In a small diaphragm pump, this piece turns a motor's rotation into a stroke of 2 mm. It sits on a plain 5 mm steel shaft and carries a sealed ball bearing, 10 x 19 x 5 mm with extra internal clearance (C4, 0.014 to 0.029 mm), which runs in the 19.2 mm slot of a yoke. The bearing's mid-plane lies 18 mm below the motor's face, and the shaft's tail bearing begins 14.4 mm below that plane. Speed is 3,000 rpm. The diaphragm pushes back with about 104 N in work and 156 N at the pressure where the pump is stopped. The crank case is damp, and a torn diaphragm lets pesticide in. Each sprayer has two pumps, which makes 20,000 a year.

A 2 mm stroke means a throw of 1 mm, small enough to put the shaft's bore off centre inside the bearing's own seat. The thinnest wall is then 5.0 - 1.0 - 2.5 = 1.5 mm.

At 156 N the torque is only 0.16 N m, so a press fit drives it without key or set screw: the bore is 4.97 mm for the 5 mm shaft, over the full 8 mm length. Pressing swells the seat by about 0.03 x 5 / 10 = 0.015 mm. A seat of 10.01 mm would be too big: it would swell to 10.025 mm in a bearing bore of 9.992 to 10.000 mm, and about 0.8 of that interference, 0.020 to 0.026 mm, would come off the bearing's clearance, so that many bearings would have none left. The seat is therefore 9.99 mm, ground before pressing; it then swells to about 10.005 mm and takes 0.010 mm of the clearance at most, which leaves at least 0.014 - 0.010 = 0.004 mm. A 12 mm flange, 2.5 mm thick, gives the bearing a shoulder.

Stainless 303 stands the damp and cuts freely. The piece is turned from bar and parted off, its seat is ground, and the bore is drilled and reamed off centre in a jig. A 0.3 mm chamfer leads the bearing on.

CAD program (build123d, mm):

```python
"""Eccentric. The origin is on the seat's axis, in the bearing's mid-plane; +z points to the motor."""

from math import radians, tan
from build123d import *

Z = Vector(0, 0, 1)
CUT = Mode.SUBTRACT
THROW = 1
PUMP_SHAFT_D = 5
CRANK_D = 10


def outline(points, r=0):
    """A polygon in XY with corners of radius r; a third number gives a corner its own radius."""
    clockwise = sum(a[0] * b[1] - a[1] * b[0] for a, b in zip(points, [*points[1:], points[0]])) < 0
    face = Face(Wire.make_polygon([Vector(*p[:2]) for p in (points[::-1] if clockwise else points)]))
    for p in points:
        if radius := (p[2] if len(p) > 2 else r):
            face = face.fillet_2d(radius, [face.vertices().sort_by_distance(p[:2])[0]])
    return face


def rod(at, d, length, way=Z, draft=0):
    plane = Plane(at, z_dir=way)
    return Solid.make_cone(d / 2, d / 2 - length * tan(radians(draft)), length, plane) if draft else Solid.make_cylinder(d / 2, length, plane)


def turned(profile, on=Plane.XY):
    """Points (r, z, corner radius) revolved about z."""
    return Solid.revolve(outline(profile).moved(Rot(90, 0, 0)), 360, Axis.Z).moved(on.location)


def hole(at, d, length, way=-Z, draft=0):
    add([rod(point, d, length, way, draft) for point in (at if isinstance(at, list) else [at])], mode=CUT)


CRANK_SEAT = CRANK_D - 0.01  # ground before pressing; swells to about 10.005 on the shaft
ECCENTRIC_PROFILE = [(CRANK_D / 2 - 0.3, -3), (CRANK_SEAT / 2, -2.7), (CRANK_SEAT / 2, 2.5), (6, 2.5), (6, 5)]

with BuildPart() as p:
    add(turned([(0, -3), *ECCENTRIC_PROFILE, (0, 5)]))
    hole((-THROW, 0, 5), PUMP_SHAFT_D - 0.03, 8)

result = p.part
```
